Design the first gear stage of a toy's wheel drive: the piece on the motor shaft that turns a 16-tooth wheel by one tooth per turn. Two go into each toy, so 200,000 a year.

Datum: the point on the motor's axis nearest the wheel's axis.
- Wheel: straight teeth, module 0.4, 20° pressure angle, 2.2 mm wide. Its axis crosses the motor's at a right angle, 5.0 mm away.
- Motor: front face 9 mm from the datum, with a bearing boss 4 mm across and 1 high. The steel shaft is 1 mm across and 11 long, with a straight knurl 0.06 mm proud.
- Duty: 9,500 rpm at 0.3 mN m, both ways, greased, for 20 minutes at a time.
- It must not turn or creep on the shaft.

One tooth per turn means a single-start worm. Acetal runs quietly at this speed. It is injection moulded in a tool split along the axis, with a slide for the bore, which costs far less per piece than cutting threads.

- The pitch diameter follows from the centre distance: 2 × 5.0 − 16 × 0.4 = 3.6 mm. The lead is 0.4π = 1.26 mm, a lead angle of 6.3°.
- The wheel's teeth are straight, not helical, so the thread is thinned a little to run between them.
- The root is 2.7 mm across, which leaves about 0.85 mm of wall round the bore.
- The bore is 0.98 mm, and the shaft's knurl bites into it. No glue or flat is needed.
- The thread runs from 2.6 mm beyond the datum to 4.4 mm toward the motor. The teeth touch it over about 2.2 mm each way, and 3.6 mm stay free to the motor's boss.

CAD program (build123d, mm):

```python
"""Leg worm, along Z. The datum is the origin, and the motor lies toward -Z; LEG_WORM_SPAN counts toward the motor."""

from math import cos, pi, radians, sin, tan
from build123d import *

DRAFT = 1
FINE_MODULE = 0.4
LEG_WORM_D = 3.6
LEG_WORM_SPAN = (-2.6, 4.4)
LEG_MOTOR_SHAFT = (1, 11)


def polar(origin, reach, angle):
    return (origin[0] + reach * cos(radians(angle)), origin[1] + reach * sin(radians(angle)))


class Taper(BasePartObject):
    """A boss or hole along Z with draft: d across at z0, growing toward z1."""

    def __init__(self, d, z0, z1, draft=DRAFT, mode=Mode.ADD):
        along = Plane((0, 0, z0), x_dir=(1, 0, 0), z_dir=(0, 0, z1 - z0))
        grown = d / 2 + abs(z1 - z0) * tan(radians(draft))
        super().__init__(Solid.make_cone(d / 2, grown, abs(z1 - z0), along) if draft else Solid.make_cylinder(d / 2, abs(z1 - z0), along), mode=mode)


def rod(d, z0, z1, mode=Mode.ADD):
    return Taper(d, z0, z1, draft=0, mode=mode)


PRESSURE_ANGLE = radians(20)
WORM_GRIP = 0.98  # a worm's bore against its motor's shaft, whose straight knurl stands 0.06 proud and bites in
pitch_d = LEG_WORM_D
module = FINE_MODULE
span = LEG_WORM_SPAN
bore = LEG_MOTOR_SHAFT[0]

lead, tip, root = pi * module, pitch_d / 2 + 0.9 * module, pitch_d / 2 - 1.15 * module
half = lambda r: 360 * (lead / 4 - 0.06 * module - (r - pitch_d / 2) * tan(PRESSURE_ANGLE)) / lead
radii = [tip + (root - tip) * k / 6 for k in range(7)]
flanks = [[polar((0, 0), r, way * half(r)) for r in radii] for way in (1, -1)]
with BuildSketch() as section:
    with BuildLine():
        ThreePointArc(flanks[1][0], (tip, 0), flanks[0][0])
        Spline(*flanks[0])
        ThreePointArc(flanks[0][-1], (-root, 0), flanks[1][-1])
        Spline(*flanks[1])
    make_face()
turn = Solid.extrude_linear_with_rotation(section.face(), (0, 0, 0), (0, 0, lead), 360)
with BuildPart() as screw:
    add([Pos(0, 0, k * lead) * turn for k in range(int(-span[1] // lead), int(-span[0] // lead) + 1)])
    split(bisect_by=Plane.XY.offset(-span[1]), keep=Keep.TOP)
    split(bisect_by=Plane.XY.offset(-span[0]), keep=Keep.BOTTOM)
    rod(bore * WORM_GRIP, -span[1], -span[0], Mode.SUBTRACT)  # pressed on the motor's shaft

result = screw.part
```
